A cable conduit enters a robot's elbow at a flat cast pad, 82 mm across and 14 mm thick, with a 52 mm hole at its centre. This part closes the hole and carries the conduit fitting on the same centre: an M30 × 1.5 thread only 8 mm long, a 46 mm collar outside and a 4 mm thick lock nut, 34 mm across flats, inside. The conduit tugs at it whenever the elbow bends, finished cable plugs must go through before it is fastened, and dust must stay out; 1,500 a year.

The fitting can't clamp on the pad, since its 8 mm thread is shorter than the 14 mm of casting. A thin plate solves that: 2 mm of sheet and the 4 mm nut use 6 mm of the thread.

The disc is 78 mm across, just inside the pad, and overlaps the 52 mm hole by 13 mm all round. The lock nut, about 39 mm over its corners, hangs freely in that hole. The central bore is 30.5 mm, so the plugs pass through plate and nut while both are loose.

Four M4 screws on a 68 mm circle stand clear of the fitting's collar and spread the conduit's pull. A flat disc with five round holes suits laser cutting from DC01 sheet, and powder coating protects it.

CAD program (build123d, mm):

```python
"""Inlet plate."""

from math import atan2, cos, degrees, radians, sin
from typing import NamedTuple
from build123d import *

LEAD_IN = 0.5
CLEARANCE = {3: 3.4, 4: 4.5, 5: 5.5, 6: 6.6, 8: 9, 10: 11, 16: 18}
DOWEL_FLOAT = 1  # a slot for a dowel leaves so much each way along the radius; this plate has none


def polar(radius, angle):
    return radius * cos(radians(angle)), radius * sin(radians(angle))


def ring(diameter, count, start=0):
    return [polar(diameter / 2, start + 360 * k / count) for k in range(count)]


CENTRE = [(0, 0)]
PLATE_THICKNESS = 2
FITTING_THREAD = 30
INLET_D = 78
INLET_BOLTS = ring(68, 4)


def outline(points, plane=Plane.XY):
    """A sketch through points (x, y), or (x, y, corner radius)."""
    if sum(a[0] * b[1] - a[1] * b[0] for a, b in zip(points, [*points[1:], points[0]])) < 0:
        points = points[::-1]
    with BuildSketch() as sketch:
        with BuildLine():
            Polyline([p[:2] for p in points], close=True)
        make_face()
        for x, y, radius in (p for p in points if len(p) > 2):
            fillet(sketch.vertices().sort_by_distance((x, y, 0))[0], radius)
    return plane * sketch.face()


def slot_outlines(h, inset=0):
    with BuildSketch() as sketch:
        for x, y in h.at:
            with Locations((x, y)):
                SlotCenterToCenter(2 * DOWEL_FLOAT, h.d - 2 * inset, rotation=degrees(atan2(y, x)))
    return [h.face * face for face in sketch.faces()]


def machine(*patterns):
    """Cuts holes, slots and seats, in the order given."""
    for h in patterns:
        if h.kind == "slot":
            extrude(slot_outlines(h), h.depth, dir=-h.face.z_dir, mode=Mode.SUBTRACT)
            continue
        r, top = h.d / 2, h.above
        shape = [(r, top), (r, -h.depth), (0, -h.depth)]
        if h.kind == "seat":
            shape = [(r + LEAD_IN + top, top), (r, -LEAD_IN), *shape[1:]]
        if h.kind in ("tap", "dowel"):
            shape = [*shape[:2], (h.core / 2, -h.depth), (h.core / 2, -h.drilled), (0, -h.drilled)]
        tool = Solid.revolve(outline([(0, top), *shape], Plane.XZ), 360, Axis.Z)
        add([h.face.location * Pos(x, y) * tool for x, y in h.at], mode=Mode.SUBTRACT)


class Blank(NamedTuple):
    """A flat piece: its rim (corners, or a diameter), round holes (d, places), windows, and tapped holes."""
    thickness: float
    rim: object
    holes: list
    windows: tuple = ()
    tapped: tuple = ()


INLET_PLATE = Blank(PLATE_THICKNESS, INLET_D, [(CLEARANCE[4], INLET_BOLTS), (FITTING_THREAD + 0.5, CENTRE)])
blank = INLET_PLATE

with BuildPart() as part:
    with BuildSketch():
        if isinstance(blank.rim, list):
            add(outline(blank.rim))
        else:
            Circle(blank.rim / 2)
        for d, places in blank.holes:
            with Locations(*places):
                Circle(d / 2, mode=Mode.SUBTRACT)
        for window in blank.windows:
            add(outline(window), mode=Mode.SUBTRACT)
    extrude(amount=blank.thickness)
    machine(*blank.tapped)

result = part.part
```
